- Where a robot's drive rod sits in a fork, this piece carries the pin in the far ear and holds the rod's bearing in place.
- Datum: the rod's mid-plane; all distances run toward the far ear.
- Pin: 25.01 mm, ending at 42.5, with an M8 thread in its end.
- Bearing: the inner ring, 25 bore, ends at 9.
- Seal for a 32 mm shaft, from 11 to 17.
- Ear: ductile iron in one of the two forks, cast aluminium in the other, from 21 to 43, bored 32 H7 in line with the near ear.
- A 76 mm flat cap is screwed to the pin's end and must press the bearing ring home without touching the ear.
- Load: the rod pushes and pulls with 21 kN at the drive's peak, half of it in this ear. No play is allowed.
- 600 a year.

Both ears are bored 32 in one pass, but the bearing needs a 25 mm pin that enters from one side. A sleeve fills the difference. It is turned from C45 tube and ground inside and out, since both surfaces fit something.

From 21 outward the outside is 32.04, a press fit in the ear. The bore is 25.03, so it starts easily over the pin; pressing it into the ear then closes practically all of that play. The ear's share of 10.5 kN on 32 × 22 mm is 15 MPa, which even the aluminium ear takes.

The sleeve runs from 9 to 43.6. One end bears on the inner ring, and the other stands 0.6 proud of the ear and 1.1 beyond the pin. The cap's screw therefore clamps sleeve and ring and leaves the fork alone. The seal's track is ground smaller, to 31.95 from 9 to 20: at 32.04 it would itself be forced through the ear's whole 22 mm on its way in, which would score it along its length, and grease could leak past the lip. A 1 mm taper leads up to the press seat at 21. The track thus passes the ear with 0.05 to spare, and the seat keeps its full length. Edges have 0.5 chamfers.

The part in CadQuery (millimetres):

```python
"""Fork sleeve."""

import cadquery as cq

PRESS = 0.04
SEAT = 0.01  # a bearing's shaft is so much larger than it (k5), and its housing so much smaller (M7)
CLOSE = 0.02  # play of a pilot or sleeve that centres something
TRACK, TAPER = 0.05, 1  # a seal's track is so much under size, and passes a press seat untouched; length of the taper between them
ROD_BEARING = (25, 52, 18)  # spherical roller bearing 22205
PIN_D = 32
EAR_FACE = 21
FORK_HALF = 43

bore, outside = ROD_BEARING[0] + SEAT + CLOSE, PIN_D + PRESS
start, end = ROD_BEARING[2] / 2, FORK_HALF + 0.6
track = PIN_D - TRACK
edge = 0.5

outer = [  # the seal's track, then the press seat
    (track / 2 - edge, start),
    (track / 2, start + edge),
    (track / 2, EAR_FACE - TAPER),
    (outside / 2, EAR_FACE),  # a taper in place of the step between them
    (outside / 2, end - edge),
    (outside / 2 - edge, end),
]
inner = [
    (bore / 2 + edge, start),
    (bore / 2, start + edge),
    (bore / 2, end - edge),
    (bore / 2 + edge, end),
]

result = (
    cq.Workplane("XZ")
    .polyline([*outer, *inner[::-1]])
    .close()
    .revolve(360, (0, 0), (0, 1))
)
```
